On a robot's lift carriage, the harness from the pedestal meets the harness of the column. Either must come off alone, so both part at this bracket.

- It mounts on the flat inner face of a carriage side plate, which has two M3 threads, one 26 mm above the other.
- It holds, facing front and rear, an 18-way DF11 pair (housing 20 × 5 mm), an 8-way Mini-Fit pair (18 × 9.6 mm) and an M10 bulkhead union with a 12 mm hexagon.
- The housings snap into their openings and need 0.4 mm of play.
- Plugging by hand pushes with up to 50 N on the larger pair.
- The carriage moves at 400 mm/s; the space is dry and covered.
- Yearly need: 300.

Snap-in housings want a thin, even panel, so this is 1.5 mm 5052-H32 sheet, cut by laser and folded once. One leg lies on the side plate and the other stands out as the plug panel, 50 mm high and 39.5 mm wide.

Openings of 5.4 × 20.4 and 10 × 18.4 mm give the play asked for. The union sits above the smaller plug in a 10.4 mm hole. Both windows stand upright, side by side, which keeps the panel short.

The weakest strip is beside the smaller window and the union's hole, where about 21 mm of height remains. There 50 N acts on a 16 mm lever and bends it with about 100 MPa, within this sheet's yield. The mounting leg has two 3.4 mm holes. The blank is tumbled to break the edges that hands and wires meet.

The part in build123d (millimetres):

```python
"""Plug bracket, drawn where it stands in the robot: the inner face of the left side plate, here called cheek, lies at x = -78.5; z points up and -y to the front."""

from collections import namedtuple
from functools import cache
from build123d import *

CLEARANCE = {2: 2.4, 3: 3.4, 4: 4.5, 5: 5.5, 8: 9}
BODY_W = 262
SKIN = 1.5
INSIDE = BODY_W / 2 - SKIN
UPRIGHT_T = 16
Plug = namedtuple("Plug", "by length width depth")
PLUG_PLAY = 0.4
RAIL_SEAT = 1
BLOCK_H = 24
RAIL_X = INSIDE - UPRIGHT_T + RAIL_SEAT
CHEEK_T = 11.5
BLOCK_SHIM_T = 0.5
CHEEK_X = RAIL_X - BLOCK_H - BLOCK_SHIM_T - CHEEK_T
GUIDE_BEND = 2
PLUG_BRACKET_Y, PLUG_BRACKET_Z, PLUG_BRACKET_W, PLUG_BRACKET_TAB = -28, (86, 136), 38, 34
PLUG_BRACKET_SCREWS = [(0, 97), (0, 123)]  # in the left cheek
PLUG_PAIRS = {"trunk pair": (Plug("DF11 18", 20, 5, 4.5), (-67, 100)), "arms": (Plug("Mini-Fit 2x4", 18, 9.6, 9), (-51, 100))}  # across, then height
BULKHEAD_AT = (-64, 124)
BULKHEAD_M = 10
UP = (0, 0, 1)
IN_FACE = (Align.CENTER, Align.CENTER, Align.MAX)
CUT = Mode.SUBTRACT


def facing(at, way):
    """A place on a face, with z pointing out of it."""
    return Plane(at, z_dir=way).location


def drill(places, d, depth):
    """Holes into the face at each place; a tapped one has its thread's size."""
    with Locations(*places):
        Cylinder(d / 2, depth, align=IN_FACE, mode=CUT)


def prism(sketch, z0, z1, mode=Mode.ADD):
    extrude(Pos(0, 0, z0) * sketch, z1 - z0, dir=UP, mode=mode)


def vertex_at(sketch, point):
    return sketch.vertices().sort_by_distance((*point, 0))[0]


PLUG_BRACKET = Plane.XZ.offset(-PLUG_BRACKET_Y).location  # its rear face


def on_sides(points, side, x, z0=0):
    """Places on the face at side * x that looks outward, from points (y, z)."""
    return [facing((side * x, y, z - z0), (side, 0, 0)) for y, z in points]


def folded_edge(leg, web, r):
    """A right-angled bend in section, with its inside corner at the origin: the leg runs to -x and the web to +y."""
    with BuildSketch() as s:
        Polygon((0, 0), (-leg, 0), (-leg, -SKIN), (SKIN, -SKIN), (SKIN, web), (0, web), align=None)
        fillet(vertex_at(s, (0, 0)), r)
        fillet(vertex_at(s, (SKIN, -SKIN)), r + SKIN)
    return s.sketch


def plug_cutouts():
    """The plug bracket's openings, across and up."""
    with BuildSketch() as s:
        for plug, at in PLUG_PAIRS.values():
            with Locations(at):
                Rectangle(plug.width + PLUG_PLAY, plug.length + PLUG_PLAY)
        with Locations(BULKHEAD_AT):
            Circle((BULKHEAD_M + PLUG_PLAY) / 2)
    return s.sketch


@cache
def make_plug_bracket():
    """Here the column's harness parts from the pedestal's, whose two housings snap into its windows"""
    with BuildPart() as p:
        prism(Pos(SKIN - CHEEK_X, PLUG_BRACKET_Y) * Rot(0, 0, -90) * folded_edge(PLUG_BRACKET_TAB, PLUG_BRACKET_W, GUIDE_BEND), *PLUG_BRACKET_Z)
        extrude(PLUG_BRACKET * plug_cutouts(), SKIN, mode=CUT)
        drill(on_sides(PLUG_BRACKET_SCREWS, 1, SKIN - CHEEK_X), CLEARANCE[3], SKIN)
    return p.part


result = make_plug_bracket()
```
